The cover over a panelboard's breakers is a flat 1.5 mm steel sheet with two windows, each 527 mm high and 84 mm wide, at 155 mm centres. Only a 71 mm strip is left between them, and it bows when someone leans on it. Please stiffen it from behind.

Measure from the middle of the strip's back face. Screws hold the cover 284 mm above and below, 105 mm to each side of the strip's centre line. Other sheets lie against its back from 321 mm above and from 318 mm below. Clips of snap-in blanks reach 0.6 mm past the windows' edges. Insulating guards stand 51 mm behind.

Allow for a hand pushing with 100 N at mid height. The strip's front carries number tags and must stay smooth. The cover is painted after this part is on it. One per panelboard, 4,000 a year.

Over the 568 mm between screws, 100 N gives 100 x 568 / 4 = 14,200 N mm. The bare strip has 26.6 mm³ and would see 534 MPa, so it would stay bent. It needs depth, and there is room for that behind it.

A channel 40 mm wide and 15 mm deep, in 1.5 mm DC01, has 177 mm³ by itself: 80 MPa, and about 0.9 mm of bow. It takes up 15 of the 51 mm in front of the guards.

Its flat back is spot welded to the strip, which leaves no screw heads among the tags, and it is painted with the cover. The width keeps 15.5 mm to each window, well clear of the clips. At 600 mm the channel runs 36.5 mm past both ends of the windows, into the full sheet, and stops 18 mm short of the nearer sheet behind the cover.

The blank is a plain rectangle, cropped from coil without waste and bent twice on the brake.

CAD program (build123d, mm):

```python
"""Cover stiffener. A channel behind the strip between the two windows."""

import math
from build123d import *

SIDES = (-1, 1)
FRONT_T = 1.5
STIFFENER_W, STIFFENER_H, STIFFENER_L = 40, 15, 600


def formed(start, heading, moves, t):
    """Section of bent sheet along its middle line. A move is a straight length, or (degrees to the left, inside radius)."""
    at, way = Vector(*start), Vector(1, 0).rotate(Axis.Z, heading)
    with BuildSketch() as section:
        with BuildLine():
            left = way.rotate(Axis.Z, 90)
            Line(at - left * t / 2, at + left * t / 2)
            for move in moves:
                skins = [at + left * s * t / 2 for s in SIDES]
                if isinstance(move, tuple):
                    angle, radius = move
                    centre = at + left * math.copysign(radius + t / 2, angle)
                    for p in skins:
                        ThreePointArc(*[centre + (p - centre).rotate(Axis.Z, angle * f) for f in (0, 0.5, 1)])
                    at = centre + (at - centre).rotate(Axis.Z, angle)
                    way, left = way.rotate(Axis.Z, angle), left.rotate(Axis.Z, angle)
                else:
                    for p in skins:
                        Line(p, p + way * move)
                    at += way * move
            Line(at - left * t / 2, at + left * t / 2)
        make_face()
    return section.sketch


def fold_moves(corners, t, radius):
    """Start, heading and moves of a middle line through sharp corners, each bent at one inside radius."""
    legs = list(zip(corners, corners[1:]))
    headings = [math.degrees(math.atan2(b[1] - a[1], b[0] - a[0])) for a, b in legs]
    turns = [(b - a + 180) % 360 - 180 for a, b in zip(headings, headings[1:])]
    setbacks = [0, *((radius + t / 2) * math.tan(math.radians(abs(a) / 2)) for a in turns), 0]
    moves = []
    for i, leg in enumerate(legs):
        moves.append(math.dist(*leg) - setbacks[i] - setbacks[i + 1])
        if i < len(turns):
            moves.append((turns[i], radius))
    return corners[0], headings[0], moves


def folded(corners, t, radius=None):
    """Section of sheet folded through corners of its middle line; the inside radius is one thickness unless given."""
    return formed(*fold_moves(corners, t, radius or t), t)


def along_y(section, y0, y1, mode=Mode.ADD):
    """Extrudes a section drawn in x and z."""
    extrude(Plane.XZ.offset(-y0) * section, y1 - y0, dir=(0, 1, 0), mode=mode)


def span(size, middle=0):
    return middle - size / 2, middle + size / 2


STIFFENER_X = (STIFFENER_W - FRONT_T) / 2
STIFFENER_FOLD = [(STIFFENER_X, -STIFFENER_H), (STIFFENER_X, -FRONT_T / 2), (-STIFFENER_X, -FRONT_T / 2), (-STIFFENER_X, -STIFFENER_H)]

with BuildPart() as stiffener:
    along_y(folded(STIFFENER_FOLD, FRONT_T), *span(STIFFENER_L))

result = stiffener.part
```
